Design the piece that joins a ball nut to the hollow rod that it pushes, in an electric leg with 28 kN peak force in both directions and a 97 kN push in a crash. Measured from the front face of the nut's flange, the nut's 75 mm body reaches 52 mm forward. Eight M8 screws come through the flange on a 93 mm circle, at 15 and 45 degrees either side of one diameter. The rod, 75 mm outside and 60 inside, begins at 59 mm and is permanently joined. The 50 mm ball screw runs on through this piece into the rod, and the 59.7 mm guide on the screw's tip must pass through it when the rod is fitted. Everything slides in a barrel of 115 mm bore. A plastic guide sleeve of 108 mm bore, 48 mm long, is to be held between this piece and the flange. The rod must breathe into the barrel, and an inductive switch in the barrel's wall must sense the piece. 240 a year.

S355 welds well to the rod and triggers the switch. The piece is turned, 69 mm long, with a 75 mm bore that takes the nut's body.

The rod enters a socket 10 mm deep against an inner rib. A 5 mm bevel round the socket's mouth is filled with weld; at 28 kN it carries 28,000 / (π × 75 × 5) = 24 MPa. In a crash the rod pushes straight on the rib. The seats and the end face are ground after welding, so the nut runs true to the rod.

The rear part is 107.9 mm across and carries the guide sleeve. A 113 mm shoulder at 48.4 mm traps it in front, leaving 0.4 mm for the plastic to grow, and stays 1 mm clear of the barrel.

Eight M8 threads, 20 mm deep, share the pull at 3.5 kN each. A 6 mm cross hole just ahead of the nut lets the rod breathe.

The part in CadQuery (millimetres):

```python
"""Nut housing."""

from math import cos, radians, sin
import cadquery as cq

PITCH = {3: 0.5, 4: 0.7, 5: 0.8, 6: 1, 8: 1.25, 10: 1.5, 12: 1.75, 16: 2, 20: 2.5}
TAP_DRILL = {3: 2.5, 4: 3.3, 5: 4.2, 6: 5, 8: 6.8, 10: 8.5, 12: 10.2, 16: 14, 20: 17.5}
SLIP = 0.1
LEAD = 1
VENT = 6  # diameter of the cross hole
SCREW_D = 50
NUT_D = 75
NUT_NOSE = 52
NUT_PCD = 93
NUT_SCREW = 8
PISTON_D, PISTON_L, PISTON_RIB, PISTON_SOCKET, PISTON_WELD = 113, 69, 61, 10, 5
SLEEVE_ID = 108
SLEEVE_L = 48
SLEEVE_GROWTH = 0.4
ROD_D = 75


def polar(radius, angle):
    return radius * cos(radians(angle)), radius * sin(radians(angle))


def contour(*corners):
    """A turned outline as (radius, z), from corners (diameter, z) or (diameter, z, chamfer) in order round the section."""
    points, out = [cq.Vector(c[0] / 2, c[1]) for c in corners], []
    for k, (corner, p) in enumerate(zip(corners, points)):
        neighbours = (points[k - 1], points[(k + 1) % len(points)])
        out += [p + (q - p).normalized() * corner[2] for q in neighbours] if len(corner) > 2 else [p]
    return [(round(p.x, 4), round(p.y, 4)) for p in out]


NUT_SCREWS = [polar(NUT_PCD / 2, side - 45 + 30 * k) for side in (0, 180) for k in range(4)]
NUT_SCREW_DEPTH = 20
ROD_SOCKET = ROD_D + SLIP
NUT_HOUSING = contour((NUT_D, 0, LEAD), (SLEEVE_ID - SLIP, 0, LEAD), (SLEEVE_ID - SLIP, SLEEVE_L + SLEEVE_GROWTH), (PISTON_D, SLEEVE_L + SLEEVE_GROWTH), (PISTON_D, PISTON_L, LEAD),
                      (ROD_SOCKET, PISTON_L, PISTON_WELD), (ROD_SOCKET, PISTON_L - PISTON_SOCKET), (PISTON_RIB, PISTON_L - PISTON_SOCKET), (PISTON_RIB, NUT_NOSE + 1), (NUT_D, NUT_NOSE + 1))
ROD_VENT, ROD_VENT_DEPTH = (0, -PISTON_D / 2, NUT_NOSE + 2), (PISTON_D - SCREW_D) / 2  # lets the rod breathe

housing = cq.Workplane("XZ").polyline(NUT_HOUSING).close().revolve(360, (0, 0, 0), (0, 1, 0))

# A blind thread, with three pitches of tap drill under it.
housing = (
    housing.copyWorkplane(cq.Workplane("XY"))
    .pushPoints(NUT_SCREWS)
    .circle(NUT_SCREW / 2)
    .cutBlind(NUT_SCREW_DEPTH)
    .copyWorkplane(cq.Workplane("XY"))
    .pushPoints(NUT_SCREWS)
    .circle(TAP_DRILL[NUT_SCREW] / 2)
    .cutBlind(NUT_SCREW_DEPTH + 3 * PITCH[NUT_SCREW])
)

housing = housing.cut(cq.Workplane("XZ", origin=ROD_VENT).circle(VENT / 2).extrude(-ROD_VENT_DEPTH))

result = housing
```
